Every flap, aileron, elevator and rudder on the aircraft turns on a 20 mm tube. Three brackets hold each tube, and one bracket should fit all of them.

From the hinge line:
- The tube runs in a pressed-in plastic bush, 23 mm outside and 10 mm long.
- The fixed spar's rear face is 55 mm ahead. It has two 5.5 mm holes, 9 mm above and 9 mm below the hinge's level. M5 screws come through from the front and reach up to 12 mm past the spar's face.
- The moving surface has a rounded nose, at least 22 mm in radius, with a slot at least 16 mm wide for the bracket. At the middle bracket, two of its ribs stand 11 mm apart and keep the surface from sliding.

Worst load: 1.8 kN fore and aft, from the flap's pushrod and the air together. Open to rain. That makes 288 a year.

Nearly all the load lies in one plane, so a flat plate on edge is the natural shape: an eye for the bush, and a straight arm to the spar. It is laser-cut from 10 mm 7075-T6, then drilled and tapped in a jig. A laser's cut is too rough for a press fit, so the bush's hole is cut at 22 mm and bored to 23 H7. Bare 7075 pits in the rain, so the finished bracket is anodised, with the bore masked.

The thickness equals the bush's length, and leaves 0.5 mm each side between the middle ribs. The eye is 34 mm across, so 5.5 mm of metal surrounds the bush. In tension that is 1,800 / (2 × 5.5 × 10) = 16 MPa. The eye also stays 5 mm inside the smallest surface nose.

The arm keeps the full 34 mm height to the spar, giving a broad foot for the two screws. They thread straight into the plate's end, 14 mm deep for their 12 mm reach, so no flange or nut is needed. Threadlocker keeps them from shaking loose. The 10 mm plate leaves 2.5 mm of wall each side of an M5 thread, and each screw carries 0.9 kN. Sideways, the middle bracket bears only the surface's own weight: for a rudder of about 3 kg at 3.8 g, times 1.5, that is 170 N, and bends the arm at the spar by 170 × 55 / (34 × 10² / 6) = 16.5 MPa. Both screws stand on the plate's middle line, 5 mm from its edge, so the same push also pulls each with 170 × 55 / (2 × 5) = 0.94 kN. Even on top of the 0.9 kN that makes 1.8 kN, and a class 8.8 M5 is good for 8 kN.

The part in build123d (millimetres):

```python
"""Hinge bracket."""

from build123d import *

HINGE_REACH = 55
HINGE_T, HINGE_EYE, HINGE_SCREW = 10, 17, 9
BUSH_D = 23
PITCH = {3: 0.5, 4: 0.7, 5: 0.8, 6: 1, 8: 1.25, 10: 1.5, 12: 1.75, 16: 2, 22: 1, 30: 1.5}
X = Vector(1, 0, 0)
Y = Vector(0, 1, 0)
CUT = Mode.SUBTRACT


def rod(d, a, b, mode=Mode.ADD):
    way = Vector(b) - Vector(a)
    add(Solid.make_cylinder(d / 2, way.length, Plane(origin=a, z_dir=way)), mode=mode)


def tapped(d, mouth, way, depth):
    """A blind thread, drilled three pitches deeper."""
    rod(d, mouth, Vector(mouth) + way * depth, CUT)
    rod(round(d - PITCH[d], 1), mouth, Vector(mouth) + way * (depth + 3 * PITCH[d]), CUT)


def discs(d, centres, mode=Mode.ADD):
    with Locations(*centres):
        Circle(d / 2, mode=mode)


def holes(d, centres):
    discs(d, centres, CUT)


def pane(x0, x1, y0, y1, radius=0, mode=Mode.ADD):
    with Locations(((x0 + x1) / 2, (y0 + y1) / 2)):
        if radius:
            RectangleRounded(abs(x1 - x0), y1 - y0, radius, mode=mode)
        else:
            Rectangle(abs(x1 - x0), y1 - y0, mode=mode)


def plate(sketch, thickness):
    """A flat piece: the sketch on the YZ plane, extruded to both sides."""
    with BuildPart() as piece:
        extrude(Plane.YZ.offset(-thickness / 2) * sketch.sketch, thickness, dir=X)
    return piece.part


with BuildSketch() as side:
    Circle(HINGE_EYE)
    pane(-HINGE_REACH, 0, -HINGE_EYE, HINGE_EYE)
    holes(BUSH_D, [(0, 0)])
with BuildPart() as bracket:
    add(plate(side, HINGE_T))
    for s in (1, -1):
        tapped(5, (0, -HINGE_REACH, s * HINGE_SCREW), Y, 14)

result = bracket.part
```
